This wheel takes the drive in a servo's second stage and passes it up to the pinion fixed in it. Heights are from the lower face of its teeth.

- Driver: 13 teeth, module 0.3, 20°, profile shift +0.55, axis 9.0 mm away, teeth from −0.25 to 1.8 mm. Reduction 47:13.
- A fixed post of Ø6.6 stands on the wheel's own axis. Its top is at 2.55 mm, and a Ø3 bush in it ends at 2.7 mm.
- Fixed pinion: 11 teeth, module 0.3, 20°, shift +0.45, ground down to Ø3.7 from 2.7 to 6.2 mm.
- Screw heads lie below, up to −0.25 mm.
- The wheel that this pinion drives turns partly overhead, its underside at 6.5 mm. A Ø6.4 pinion turns on the driver's axis from 1.8 mm up.
- 0.24 N m at stall, with an estimated 980 MPa on the flanks; about 1,300 rpm, greased.
- 30,000 a year.

The post stands where a flat wheel would have its hub, so the wheel becomes a stepped bell. A hollow of Ø7.4, 2.8 mm deep, goes over the post with about 0.4 mm to spare all round, and clears the bush by 0.1 mm.

Outside, the bell is Ø10 up to 4.0 mm, which leaves 1.3 mm of wall and 0.8 mm to the neighbouring pinion. Above it a Ø7 hub rises to 6.2 mm, 0.3 mm under the wheel overhead. The fixed pinion is gripped over 3.4 mm, in a bore broached to its ground-down teeth.

The 47 teeth are 1.5 mm wide, inside the driver's width. A shift of −0.55 balances the driver's.

At stall, 980 MPa on the flanks is a lot for aluminium. I still take 7075-T6 for its low weight, and hard anodise it so that the teeth have a hard skin; their wear has to be tested. It is turned from both sides, broached and hobbed.

The part in build123d (millimetres):

```python
"""Second wheel. The stepped gear: its hollow goes over the fixed post."""

from math import acos, cos, pi, radians, sin, tan
from typing import NamedTuple
from build123d import *

class Gear(NamedTuple):
    """An involute spur gear; its addendum is in modules."""
    module: float
    teeth: int
    shift: float
    backlash: float
    addendum: float = 1.0
    pressure_angle: float = 20

    @property
    def pitch_r(self):
        return self.module * self.teeth / 2

    @property
    def tip_r(self):
        return self.pitch_r + self.module * (self.addendum + self.shift)

    @property
    def root_r(self):
        return self.pitch_r - self.module * (1.25 - self.shift)


SECOND_WHEEL = Gear(0.3, 47, -0.55, 0.05)
SECOND_PINION = Gear(0.3, 11, 0.45, 0.015, 0.95)
PRESS = 0.02
SECOND_Z = 24.0
SECOND_FACE = 1.5
SECOND_PINION_Z = 26.7
SECOND_SEAT = 3.5
BELL_D, BELL_HOLLOW_D, BELL_CEILING, BELL_HEIGHT, BELL_HUB_D = 10.0, 7.4, 2.8, 4.0, 7.0
SECOND_HUB = (3.7, 3.2)
ON_BASE = (Align.CENTER, Align.CENTER, Align.MIN)


def polar(r, angle):
    return r * cos(angle), r * sin(angle)


def teeth(gear):
    """An involute gear's section, with a tooth on +x and fully rounded roots."""
    slant = radians(gear.pressure_angle)
    base = gear.pitch_r * cos(slant)
    half_at_base = (gear.module * (pi / 2 + 2 * gear.shift * tan(slant)) - gear.backlash) / (2 * gear.pitch_r) + tan(slant) - slant
    foot = max(base, gear.root_r + gear.module * 0.25)
    flank = [(r, half_at_base - tan(acos(base / r)) + acos(base / r)) for r in (foot, 0.6 * foot + 0.4 * gear.tip_r, gear.tip_r)]
    step = 2 * pi / gear.teeth
    edges = []
    for middle in (k * step for k in range(gear.teeth)):
        rising, falling = [polar(r, middle - a) for r, a in flank], [polar(r, middle + a) for r, a in flank[::-1]]
        crest = rising[-1], polar(gear.tip_r, middle), falling[0]
        root = falling[-1], polar(gear.root_r, middle + step / 2), polar(foot, middle + step - flank[0][1])
        edges += [Edge.make_three_point_arc(*arc) for arc in (rising, crest, falling, root)]
    return Face(Wire(edges))


def turned(points):
    """A solid of revolution about z, from the (radius, z) corners of its half section."""
    with BuildPart() as solid:
        with BuildSketch(Plane.XZ):
            with BuildLine():
                Polyline(*points, close=True)
            make_face()
        revolve(axis=Axis.Z)
    return solid.part


def spline_bore(gear, hub):
    """The broached bore that grips a pinion's ground-down teeth on their tips and flanks."""
    with BuildSketch() as bore:
        add(teeth(gear._replace(backlash=gear.backlash + PRESS / 2)))
        Circle((hub[0] - PRESS) / 2, mode=Mode.INTERSECT)
        Circle(hub[1] / 2)
    return bore.sketch


top = SECOND_PINION_Z + SECOND_SEAT - SECOND_Z
with BuildPart() as wheel:
    extrude(teeth(SECOND_WHEEL), SECOND_FACE, dir=(0, 0, 1))
    add(turned([(0, SECOND_FACE), (BELL_D / 2, SECOND_FACE), (BELL_D / 2, BELL_HEIGHT), (BELL_HUB_D / 2, BELL_HEIGHT), (BELL_HUB_D / 2, top), (0, top)]))
    Cylinder(BELL_HOLLOW_D / 2, BELL_CEILING, align=ON_BASE, mode=Mode.SUBTRACT)
    extrude(spline_bore(SECOND_PINION, SECOND_HUB), top, dir=(0, 0, 1), mode=Mode.SUBTRACT)

result = wheel.part
```
